A spray robot's arm stands on this pedestal, with its harness passing inside. Take the middle of the deck as datum. Eight M6 threads lie in beams under the deck, at x = ±170 and ±500, y = ±225 mm. On top, 186 mm up, a 380 × 372 mm steel plate is welded on; its arm threads are at ±110 mm both ways and its dowels at x = ±124. Cables come up through the deck at x = −516, y = 110. They leave toward the front through two split glands for 50 mm holes, at x = −190 and x = 85, about 130 mm up. Separate plates close both ends. The arm weighs 1.1 kN with its load, tilts the pedestal with up to 800 N m and twists it with 600. Wet overspray lands on it. Build rate: ten a year.

A hat section does the whole job from one sheet: a top for the arm's plate, two walls and two flanges for the screws. I use 3.04 mm S235, laser-cut and bent four times, 1100 mm long.

The top is 400 mm wide, so the walls stand just outside the 372 mm plate. The arm's load then reaches them with little bending of the thin top. Flanges of 50 mm put the screws on the beams' lines, 450 mm apart. A tilt of 800 N m pulls 1.8 kN on one side, under half a kilonewton for each of its four screws.

The front wall has the two 50 mm gland holes. In the top, 22 mm holes under the plate's threads and dowel holes leave room for tap and reamer, because the plate is finished after welding.

The model, in build123d:

```python
"""Riser."""

import math
from functools import cache
from itertools import product as combinations
from build123d import *

T30 = 3.04
CLEAR = {3: 3.4, 4: 4.5, 5: 5.5, 6: 6.6, 8: 9, 10: 11, 12: 13.5, 16: 17.5}
DECK_BEAM_Y = 225
RISER_L, RISER_W, RISER_H, RISER_FLANGE, RISER_SCREW_X = 1100, 400, 186, 50, (-500, -170, 170, 500)
HARNESS_HOLE = 50
CUFF_AT = (85, 133)
HARNESS_AT = (-190, 130)
FOOT_BOLTS = 110
FOOT_DOWEL_X = 124
X, Y, Z = Vector(1, 0, 0), Vector(0, 1, 0), Vector(0, 0, 1)
CUT = Mode.SUBTRACT
STANDING = (Align.CENTER, Align.CENTER, Align.MIN)


def both(value):
    return (-value, value)


def spots(*axes):
    """Every point that the given x, y and z values make."""
    return [Vector(*p) for p in combinations(*(a if isinstance(a, (tuple, list)) else (a,) for a in axes))]


def seat(point, way, across=None):
    """The place whose z axis looks that way."""
    return Location(Plane(point, across or (Y if abs(way.X) > 0.9 else X), way))


def seats(points, way, frame=Location()):
    return [frame * seat(p, way) for p in points]


def bosses(points, way, d, height, mode=Mode.ADD):
    """Cylinders that stand on the points and look that way."""
    with Locations(seats(points, way)):
        Cylinder(d / 2, height, align=STANDING, mode=mode)


def holes(points, way, d, depth):
    """Holes in a face that looks that way."""
    bosses(points, -way, d, depth, CUT)


def folded(path, t, radii):
    """The section of bent sheet: one face follows the path, the metal lies to its left; radii are inside."""
    points = [Vector(*p) for p in path]
    ways = [(b - a).normalized() for a, b in zip(points, points[1:])]
    radii = radii if isinstance(radii, tuple) else (radii,) * (len(path) - 2)
    with BuildSketch() as sketch:
        with BuildLine():
            for depth in (0, t):
                here = points[0] + Z.cross(ways[0]) * depth
                for corner, a, b, radius in zip(points[1:], ways, ways[1:], radii):
                    side = math.copysign(1, a.cross(b).Z)
                    reach = radius + t * (side > 0)
                    centre = corner - a * reach * math.tan(math.radians(a.get_angle(b)) / 2) + Z.cross(a) * side * reach
                    arc = [centre - Z.cross(w) * (side * reach - depth) for w in (a, (a + b).normalized(), b)]
                    Line(here, arc[0])
                    ThreePointArc(*arc)
                    here = arc[2]
                Line(here, points[-1] + Z.cross(ways[-1]) * depth)
            for end, way in ((points[0], ways[0]), (points[-1], ways[-1])):
                Line(end, end + Z.cross(way) * t)
        make_face()
    return sketch.sketch


def riser_screws(z):
    return spots(RISER_SCREW_X, both(DECK_BEAM_Y), z)


@cache
def make_riser():
    with BuildPart() as part:
        half, top, toe = RISER_W / 2 - T30, RISER_H - T30, RISER_W / 2 + RISER_FLANGE
        extrude(Plane.YZ * folded([(-toe, 0), (-half, 0), (-half, top), (half, top), (half, 0), (toe, 0)], T30, 3.5), RISER_L / 2, both=True)
        holes(riser_screws(T30), Z, CLEAR[6], T30)
        holes([*foot_bolts(RISER_H), *foot_dowels(RISER_H)], Z, 22, T30)  # room for tap and reamer
        holes([(x, -RISER_W / 2, z) for x, z in (CUFF_AT, HARNESS_AT)], -Y, HARNESS_HOLE, T30)
    return part.part


def foot_bolts(z):
    return spots(both(FOOT_BOLTS), both(FOOT_BOLTS), z)


def foot_dowels(z):
    return spots(both(FOOT_DOWEL_X), 0, z)


result = make_riser()
```
